This part holds worm and motor of a camera head's pan or tilt drive as one unit; 200 a year.

Take the worm's axis as datum. On pan, the wheel's axis is 38 below it, and an encoder ring's face lies 9 to one side of the worm. On tilt, the wheel's axis stands upright, 38 to the other side. Both wheels are 10 wide with a 31.5 tip radius. On the ring's side the housing offers a pad, 33 below the worm and 60 x 14, centred 16.5 off it, with two 4 mm dowels 48 apart (±0.03) and two M4 threads 26 apart. The worm runs in two 8 x 19 x 6 bearings, on either side of a 40 mm space, and needs shims to take out end play. The motor is 42 square and 55 long, with M3 on 31 and a 22 pilot. Its shaft is 45.3 off on the pad's side and 11 below the worm, with 2 mm of travel for the belt. Thrust is 233 N.

Wheel and worm mesh only as well as the two bearing seats line up, so I mill this from 6061-T6 and bore both seats from the motor's side in one set-up. The 19 mm bore runs through the near cheek and 6 mm into the far one, where a 2 mm lip stops the bearing. Shims and a screwed plate close the near end.

Two 8 mm cheeks stand 40 apart on a 13 mm spine. The spine starts 10 mm off the worm's axis, 1 mm clear of the pan encoder ring, and leaves the other side open for the tilt wheel. Only the near cheek reaches out to the motor, with slots for the belt's travel. The far one stops at 23, so the motor's body passes it by 1.3, and still by 0.3 when slid fully in.

Tilt is the worse case: there the thrust acts 33 mm above the pad and tips the unit with 233 x 0.033 = 7.7 N m, which alone pulls the farther M4 with under 200 N.

The dowel under the motor's cheek has a reamed hole. The other has a slot 5 x 4.03, which takes up the scatter in pitch and still sets the centres. It sits inside the sealed head, so it stays bare.

The part in CadQuery (millimetres):

```python
"""Worm carrier."""

import cadquery as cq

LEAD_IN = 0.8  # chamfer at the mouths of milled seats
SLIP = 0.03
WEB_HALF = 4
DOWEL_SLOT = (5, 4 + SLIP)
MODULE = 1
TEETH = 60
WORM_D = 16
CENTRES = (MODULE * TEETH + WORM_D) / 2
WORM_BEARING = (8, 19, 6)
LUG_R = 11.5
CHEEK_IN = 20
CHEEK_OUT = 28
CARRIER_FOOT, SPINE, SPINE_TOP = WEB_HALF + 1 - CENTRES, (-23, -10), -20
HEAD_MOTOR = 42
HEAD_MOTOR_AT = (-45.3, -11)
HEAD_MOTOR_PITCH = 31
TENSION = 2  # travel of the motor in its slots
CLEAR = {2: 2.4, 3: 3.4, 4: 4.5, 5: 5.5, 6: 6.6, 8: 9}
SIDES = (-1, 1)

CARRIER_SCREWS = [(side * 13, sum(SPINE) / 2) for side in SIDES]
CARRIER_DOWEL_SPOTS = [(side * (CHEEK_IN + CHEEK_OUT) / 2, sum(SPINE) / 2) for side in SIDES]
RETAINER_SPOTS, RETAINER_EAR = [(-12, -13), (8, 10)], 3.5  # across the bearing from each other
DOWEL_DEPTH = 6.5
CARRIER_TOP = RETAINER_SPOTS[1][1] + RETAINER_EAR


def cheek(with_motor, x0, x1):
    """A cheek from x0 to x1; a third number rounds that corner."""
    back, ear = HEAD_MOTOR_AT[0] - HEAD_MOTOR / 2 if with_motor else SPINE[0], RETAINER_EAR - 0.1
    points = [
        (back, CARRIER_FOOT),
        (SPINE[1], CARRIER_FOOT),
        (SPINE[1], -LUG_R, 8.5),
        (LUG_R, -LUG_R, LUG_R - 0.5),
        (LUG_R, CARRIER_TOP, ear),
        (2, CARRIER_TOP, ear),
        (-6, LUG_R, 8.5),
        (back, LUG_R),
    ]
    body = cq.Workplane("YZ", origin=(x0, 0, 0)).polyline([p[:2] for p in points]).close().extrude(x1 - x0)
    for y, z, radius in (p for p in points if len(p) > 2):
        body = body.edges(cq.selectors.NearestToPointSelector(((x0 + x1) / 2, y, z))).fillet(radius)
    return body


def motor_slot(width):
    """The motor slides in these to tension the belt."""
    return width + TENSION, width


face = cq.Workplane("YZ", origin=(CHEEK_OUT, 0, 0))
foot = cq.Workplane("XY", origin=(0, 0, CARRIER_FOOT))
slotted, reamed = CARRIER_DOWEL_SPOTS

spine = (
    cq.Workplane("YZ", origin=(-CHEEK_IN, 0, 0))
    .moveTo(sum(SPINE) / 2, (CARRIER_FOOT + SPINE_TOP) / 2)
    .rect(SPINE[1] - SPINE[0], SPINE_TOP - CARRIER_FOOT)
    .extrude(2 * CHEEK_IN)
)

result = (
    cheek(True, CHEEK_IN, CHEEK_OUT)
    .union(spine)
    .union(cheek(False, -CHEEK_OUT, -CHEEK_IN))
    # worm bearings
    .copyWorkplane(face)
    .pushPoints([(0, 0)])
    .cboreHole(WORM_BEARING[1] - 3, WORM_BEARING[1], CHEEK_OUT + CHEEK_IN + WORM_BEARING[2])
    .edges(cq.selectors.NearestToPointSelector((CHEEK_OUT, 0, 0)))
    .chamfer(LEAD_IN / 2)
    # motor
    .copyWorkplane(face)
    .center(*HEAD_MOTOR_AT)
    .slot2D(*motor_slot(22.2))
    .rarray(HEAD_MOTOR_PITCH, HEAD_MOTOR_PITCH, 2, 2)
    .slot2D(*motor_slot(CLEAR[3]))
    .cutBlind(CHEEK_IN - CHEEK_OUT)
    # bearing retainer
    .copyWorkplane(face)
    .pushPoints(RETAINER_SPOTS)
    .hole(3, CHEEK_OUT - CHEEK_IN)
    # screws and dowels
    .copyWorkplane(cq.Workplane("XY", origin=(0, 0, SPINE_TOP)))
    .pushPoints(CARRIER_SCREWS)
    .hole(CLEAR[4], SPINE_TOP - CARRIER_FOOT)
    .copyWorkplane(foot)
    .pushPoints([reamed])
    .circle(4 / 2)
    .pushPoints([slotted])
    .slot2D(*DOWEL_SLOT)
    .cutBlind(DOWEL_DEPTH)
)
```
